A breaker's sheet-steel housing is bolted onto its truck at four points, 520 mm apart across and 275 mm from front to rear, which makes 6,000 feet a year. Measured up from the truck's top face, the housing's floor lies between 4 and 8 mm and has an 18.25 mm hole at each point; M12 × 20 bolts come from below through the truck's 3 mm flange, with 1.1 mm washers. Pushing the contacts home takes 2,400 N at a mean height of 374 mm, which presses on the front feet and pulls on each rear one with 2,400 × 374 / 275 / 2 = 1.6 kN.

The floor is only 4 mm thick and would hold little more than two turns of an M12 thread. Each foot therefore brings its own thread, 16 mm long, of which the bolt fills 20 − 3 − 1.1 = 15.9 mm.

It is a turned bush in two steps. The lower one, 24 mm across and 4 mm high, fills the gap between truck and floor and carries the pressed feet's load on its shoulder. The upper one, 18 mm across, passes through the floor's hole, which places the foot for welding, and ends 8 mm above the floor.

A pulled foot hangs on its weld. Round the 24 mm rim there are 75 mm for it, so 1,600 N makes 21 N per millimetre if it is welded all round.

S235 welds without trouble and turns easily from 25 mm bar. The foot is drilled on the lathe but tapped only after welding, so that heat can't distort the thread.

The part in build123d (millimetres):

```python
"""Housing foot."""

import math
from functools import cache
from build123d import *

FLOOR_Z = 52
TRUCK_TOP = 48


def outline(points):
    """A face through corners (u, v), or (u, v, radius) where the corner is round."""
    if sum(a[0] * b[1] - b[0] * a[1] for a, b in zip(points, points[1:] + points[:1])) < 0:
        points = points[::-1]
    corners = []
    for before, here, after in zip(points[-1:] + points[:-1], points, points[1:] + points[:1]):
        p = Vector(here[:2])
        if len(here) == 2:
            corners.append([p])
            continue
        u, v = (Vector(before[:2]) - p).normalized(), (Vector(after[:2]) - p).normalized()
        half, r = math.acos(u.dot(v)) / 2, here[2]
        corners.append([p + u * (r / math.tan(half)), p + (u + v).normalized() * (r / math.sin(half) - r), p + v * (r / math.tan(half))])
    edges = []
    for corner, following in zip(corners, corners[1:] + corners[:1]):
        if len(corner) == 3:
            edges.append(Edge.make_three_point_arc(*corner))
        if (following[0] - corner[-1]).length > 1e-6:
            edges.append(Edge.make_line(corner[-1], following[0]))
    return Face(Wire(edges))


def half_section(points):
    """The (radius, z) profile of a round piece."""
    return Plane.XZ * outline(points)


@cache
def make_housing_foot():
    with BuildPart() as foot:
        pad = FLOOR_Z - TRUCK_TOP
        revolve(half_section([(6, 0), (12, 0), (12, pad), (9, pad), (9, 16), (6, 16)]), Axis.Z)  # M12
    return foot.part


result = make_housing_foot()
```
